- Carries one end of a gripper's jaw bar along two guide shafts, driven by a lead screw.
- Datum: the screw's axis for heights; the jaw bar's inner face, which meets the panel, for distances along the screw, outward.
- Guide bushes: steel sleeves 42.06 across, 90 long, at heights +55 and −55. Their outer ends lie at 32.5.
- Lead nut: 32.06 body, 50 long, with a flange on the inner side.
- Jaw bar: 45 square, top at −130, with two M8 cross holes 40 apart, 22.5 from its inner face. A ledge 6 thick lies under it, and countersunk M8 screws 70 long hold both.
- Below −105.5 a panel may lie under the frame, so nothing may pass the jaw's inner face.
- The frame stands 40 to one side of the screw.
- Loads: 300 N of squeeze at the jaw, 300 N of weight.
- 1,600 a year.

Three parallel bores and a foot: a block of 6061 gives all of them in few set-ups, and stays light at the end of an arm.

The block is 70 wide, which clears the frame by 5 and leaves 14 beside each sleeve. It is 50 thick, the length of the nut's body, and its outer face is flush with the sleeves. Bores of 42 and 32 make sleeves and nut a press fit of 0.06. The nut's flange lets it enter only from the inner face, where a sharp mouth would be 0.03 a side too small for its body. The sleeves go in from there too, as that presses them through 50 of bore and not 90. So all three bores have their lead-ins, of 0.5, on the inner face.

So the block reaches from −17.5 to 32.5, and its inner part would stand in the panel's way. Below −105.5 I mill it back to 2.5 behind the jaw's face. The foot that remains is 30 thick, enough for two M8 threads 10 from its outer face. The jaw bar screws up against it from below.

Four shallow M8 holes in the sides are left as well.

The model, in CadQuery:

```python
"""Carriage. y is the height over the screw's axis, and z runs outward along it from the middle of the block; the jaw bar's inner face lies at z = -7.5."""

import cadquery as cq

DOWN, LEFT, RIGHT, FRONT, REAR = (0, 0, -1), (0, -1, 0), (0, 1, 0), (-1, 0, 0), (1, 0, 0)
CENTRE = [(0, 0)]
PITCH = {3: 0.5, 4: 0.7, 5: 0.8, 6: 1, 8: 1.25, 10: 1.5, 12: 1.75, 16: 2, 20: 2.5, 24: 3, 75: 2}


def facing(way, x=0, y=0, z=0):
    """A face through (x, y, z) that looks along way."""
    return cq.Plane(origin=(x, y, z), xDir=RIGHT if way[0] else REAR, normal=way)


BAR = 45
SPINE_Z = -35 - 12
POST_L, CORNER_TOP, CORNER_L = 165, -100, 240
CHORD_Z = SPINE_Z - POST_L - BAR / 2
CARRIAGE = (70, 215, 50)
GUIDES = [(0, 55), (0, -55)]
CARRIAGE_DROP = 130
BUSH_D = 32
JAW_OFFSET = 15
LEDGE = (63, 6)
CARRIAGE_STEP = (CORNER_TOP - CORNER_L - CHORD_Z, JAW_OFFSET - BAR / 2 + 2.5)  # below the frame the carriage stands back from the jaw's face
SLEEVE_D = 42
JAW_SCREW, JAW_SCREW_L = 8, 70
LEAD = 0.5


def tapped(plane, points, d, depth):
    """Cutters for tapped holes. A thread is plain, with its core hole and the drill's point below it."""
    r, core = d / 2, (d - PITCH[d]) / 2
    deep = depth + 2 * PITCH[d]
    cutter = (
        cq.Workplane("XZ")
        .polyline([(0, 0), (r, 0), (r, -depth), (core, -depth), (core, -deep), (0, -deep - 0.6 * core)])
        .close()
        .revolve(360, (0, 0, 0), (0, 1, 0))
        .val()
    )
    return cq.Workplane(plane).pushPoints(points).eachpoint(lambda loc: cutter.moved(loc), True)


# Sleeves and nut are pressed in from the inner face, so the lead-ins are there
carriage = (
    cq.Workplane("XY")
    .box(*CARRIAGE)
    .translate((0, CARRIAGE[1] / 2 - CARRIAGE_DROP, 0))
    .edges("|Z")
    .fillet(4)
    .faces("<Z")
    .workplane(origin=(0, 0, -CARRIAGE[2] / 2))
    .pushPoints(GUIDES)
    .cskHole(SLEEVE_D, SLEEVE_D + 2 * LEAD, 90)
    .pushPoints(CENTRE)
    .cskHole(BUSH_D, BUSH_D + 2 * LEAD, 90)
)

step_y, step_z = CARRIAGE_STEP
carriage = carriage.cut(
    cq.Workplane("XY")
    .box(*CARRIAGE, centered=(True, False, False))
    .translate((0, step_y - CARRIAGE[1], step_z - CARRIAGE[2]))
)

jaw_depth = JAW_SCREW_L - (BAR + LEDGE[1]) + 2 * PITCH[JAW_SCREW]
carriage = carriage.cut(tapped(facing(LEFT, 0, -CARRIAGE_DROP, JAW_OFFSET), [(20, 0), (-20, 0)], JAW_SCREW, jaw_depth))
for side in (REAR, FRONT):
    carriage = carriage.cut(tapped(facing(side, side[0] * CARRIAGE[0] / 2), [(77, 0), (-77, 0)], 8, 8))

result = carriage
```
